The hub of a crop-spraying hexacopter needs a light cover that sheds pesticide mist and stands years of sun; it is lowered over arms already in place, and 300 are needed a year. Heights run from its lower rim and distances from the hub's centre: six level 30 mm tubes leave every 60° at 25 mm height; the hub's plates reach 204 mm along the arms and 174 mm between them, with screw heads up to 50 mm high; controls within 50 mm of the centre reach 65 mm; and four mounting blocks, 20 mm wide, meet the inside of the wall 177 mm out and 5 mm up. Hinges on the arms begin at 301 mm, and the only loads are airflow, vibration and handling.

A cover this wide would need a costly injection tool, which 300 a year would hardly repay. I vacuum-form it from ASA sheet, which stands sunlight well, over a single raised tool.

The roof is 1 mm thick. Forming draws the skirt down to about 0.75 mm. Such thin sheet would drum if it were flat, so the roof is folded into facets that rise to 87 mm, which stiffen it and clear the controls. The skirt has 3° of draft so that it leaves the tool, and roof and skirt meet in a blend of about 4 mm.

In plan it is a star with six lobes that reach 209 mm, just outside the hub's plates. Each lobe has a keyhole opening. A 40 mm round leaves 5 mm around the tube, and a 32 mm mouth runs down to the rim, so the cover drops over all six arms at once. The openings are milled after forming.

The part in build123d (millimetres):

```python
"""Canopy."""

import functools
from math import cos, radians, sin, tan
from build123d import *

ARMS = 6
ARM_PITCH = 360 / ARMS
ARM_Z = 450
CANOPY_Z, CANOPY_DRAFT, CANOPY_CORNER, EAVE_BLEND = 425, 3, 5, 4
ROOF_WALL, SKIRT_WALL = 1, 0.75  # forming draws the skirt thinner than the roof
CANOPY_LOBE = ((209, 22), (186, 34))
NOTCH_D, NOTCH_MOUTH = 40, 32
ROOF = dict(  # corners of the facets on the right half
    apex=(0, -20, 77), tail=(0, 186, 68), tail_side=(11, 186, 68), crest=(62, 0, 87), valley=(44, -42, 74), knee=(62, -88, 70),
    brow=(0, -144, 83), brow_side=(38, -144, 83), brow_foot=(50, -146, 74), lip=(0, -184, 68), lip_side=(56, -184, 68),
    front_in=(66, -186, 69), front_a=(86, -200, 69), front_b=(131, -175, 69), front_out=(126, -150, 69),
    edge_low=(118, -120, 69), edge_mid=(132, -96, 72), edge_high=(158, -50, 87),
    eave_low=(135, -130, 52), eave_mid=(149, -106, 55), eave_high=(176, -60, 70),
    side_in=(191, -38, 87), side_a=(216, -26, 87), side_b=(216, 26, 87), side_out=(191, 38, 85),
    back_high=(158, 50, 83), back_low=(118, 120, 76), back_eave_high=(176, 60, 66), back_eave_low=(135, 130, 59),
    rear_out=(126, 150, 73), rear_a=(131, 175, 71), rear_b=(86, 200, 68))
FACETS = (
    "apex valley tail_side tail", "crest tail_side valley",  # the arrow-shaped valley
    "apex brow brow_side", "apex brow_side brow_foot", "brow lip lip_side brow_side", "brow_side lip_side brow_foot",  # the raised triangle
    "valley apex brow_foot knee", "knee brow_foot lip_side front_in",
    "knee front_in front_a front_b front_out edge_low", "valley knee edge_low edge_mid", "crest valley edge_mid edge_high",
    "crest edge_high side_in side_a side_b",  # the ridge
    "edge_low front_out eave_low", "edge_low eave_low eave_mid edge_mid", "edge_mid eave_mid eave_high edge_high", "edge_high eave_high side_in",
    "crest side_b side_out back_high back_low rear_out rear_a rear_b tail_side",
    "side_out back_eave_high back_high", "back_high back_eave_high back_eave_low back_low", "back_low back_eave_low rear_out")
EAVES = "lip lip_side front_in front_a front_b front_out eave_low eave_mid eave_high side_in side_a side_b side_out back_eave_high back_eave_low rear_out rear_a rear_b tail_side tail"


def turned(x, y, angle):
    return (x * cos(radians(angle)) - y * sin(radians(angle)), x * sin(radians(angle)) + y * cos(radians(angle)))


def star(lobe):
    """The outline of six equal lobes."""
    one = [(r, -w) for r, w in lobe[::-1]] + list(lobe)
    return [turned(x, y, k * ARM_PITCH) for k in range(ARMS) for x, y in one]


TRIANGLES = [(first, a, b) for first, *rest in map(str.split, FACETS) for a, b in zip(rest, rest[1:])]


@functools.cache
def roof_corner(name, side, inset):
    """A corner of the roof, sunk by inset under the facets that meet there."""
    normals = [(Vector(ROOF[b]) - ROOF[a]).cross(Vector(ROOF[c]) - ROOF[a]).normalized() for a, b, c in TRIANGLES if name in (a, b, c)]
    (x, y, z), sunk = ROOF[name], Vector()
    for normal in normals * 30:  # a little toward each facet in turn, until they agree
        normal = normal if normal.Z > 0 else -normal
        sunk += Vector(normal.X if x else 0, normal.Y, normal.Z) * 0.2 * (inset - sunk.dot(normal))
    return Vector(side * (x - sunk.X), y - sunk.Y, z - sunk.Z)


def faceted_block(inset, floor):
    """All that lies under the canopy's facets, set in by inset, down to z = floor."""
    corner, eaves = functools.partial(roof_corner, inset=inset), EAVES.split()
    faces = [Face(Wire.make_polygon([corner(name, side) for name in triangle])) for side in (1, -1) for triangle in TRIANGLES]
    ring = [corner(name, 1) for name in eaves] + [corner(name, -1) for name in eaves[-2:0:-1]]
    feet = [Vector(p.X, p.Y, floor) for p in ring]
    faces += [Face(Wire.make_polygon([ring[k - 1], ring[k], feet[k], feet[k - 1]])) for k in range(len(ring))]
    return Solid(Shell([*faces, Face(Wire.make_polygon(feet))])).fix().clean()


@functools.cache
def sharp_canopy(roof_inset, skirt_inset, floor):
    """The canopy as a solid from z = floor up, its roof and its skirt set in."""
    top = max(z for _, _, z in ROOF.values()) + 1
    with BuildPart() as part:
        for z in (floor, top):
            lean = skirt_inset + z * tan(radians(CANOPY_DRAFT))
            with BuildSketch(Plane.XY.offset(z)) as plan:
                Polygon(*star(CANOPY_LOBE), align=None)
                offset(amount=-lean, kind=Kind.INTERSECTION)
                fillet(plan.vertices(), CANOPY_CORNER)
        loft(ruled=True)
        add(faceted_block(roof_inset, floor - 1), mode=Mode.INTERSECT)
    return part.part


@functools.cache
def eave_stations():
    """Along the right half of the edge between roof and skirt: the corner, the way out of the skirt, and the ways down the skirt and up the roof."""
    body, up, stations = sharp_canopy(0, 0, 0), Vector(0, 0, 1), []
    skirt, roof = body.faces().filter_by(lambda face: abs(face.normal_at().Z) < 0.1), body.faces().filter_by(lambda face: face.normal_at().Z > 0.1)
    eaves = [edge for edge in skirt.edges() if edge in roof.edges()]
    corners = [edge @ t for edge in eaves for t in ((0.5,) if edge.length < EAVE_BLEND else (0.1, 0.9))]
    for corner in sorted((at for at in corners if at.X > 1), key=lambda at: at.Y / at.X):
        normal = min(skirt, key=lambda face: face.distance_to(corner)).normal_at(corner)
        out = Vector(normal.X, normal.Y).normalized()
        above = body.find_intersection_points(Axis(corner + (5 * up - out) * EAVE_BLEND, -up))[0][0]
        stations.append((corner, out, normal.cross(normal.cross(up)).normalized(), (above - corner).normalized()))
    return stations


def eave_blend(roof_inset, skirt_inset):
    """What the blend takes off the right half: a loft of arcs from the skirt to the roof, which runs out at a slant."""
    rows = []
    for corner, out, down, inward in eave_stations():
        off_skirt, off_roof = (out - down * out.dot(down)).normalized(), inward.cross(Vector(0, 0, 1).cross(inward)).normalized()
        low, high = corner + down * EAVE_BLEND, corner + inward * EAVE_BLEND
        middle = 0.3 * (low + high) + 0.4 * corner - (off_skirt + off_roof).normalized() * roof_inset
        low, high = low - off_skirt * skirt_inset, high - off_roof * roof_inset
        rows.append([low, middle, high, high + (inward + off_roof / 2) * EAVE_BLEND, corner + (out / 2 - 2 * down) * EAVE_BLEND, low + 1.5 * (out + down)])
    rows = [[Vector(0, at.Y, at.Z) for at in rows[0]], *rows, [Vector(0, at.Y, at.Z) for at in rows[-1]]]
    return Solid.make_loft([Wire([Edge.make_three_point_arc(*row[:3]), *Wire.make_polygon([*row[2:], row[0]], close=False).edges()]) for row in rows], ruled=True)


def canopy_body(roof_inset, skirt_inset, floor):
    with BuildPart() as part:
        add(sharp_canopy(roof_inset, skirt_inset, floor))
        blend = eave_blend(roof_inset, skirt_inset)
        add([blend, blend.mirror(Plane.YZ)], mode=Mode.SUBTRACT)
    return part.part


with BuildPart() as part:
    add(canopy_body(0, 0, 0))
    add(canopy_body(ROOF_WALL, SKIRT_WALL, -1), mode=Mode.SUBTRACT)
    with BuildSketch(*[Plane.YZ.rotated((0, 0, k * ARM_PITCH)).offset(CANOPY_LOBE[1][0]) for k in range(ARMS)]):
        with Locations((0, ARM_Z - CANOPY_Z)):
            Circle(NOTCH_D / 2)
            Rectangle(NOTCH_MOUTH, NOTCH_D, align=(Align.CENTER, Align.MAX))
    extrude(amount=NOTCH_D, mode=Mode.SUBTRACT)

result = part.part
```
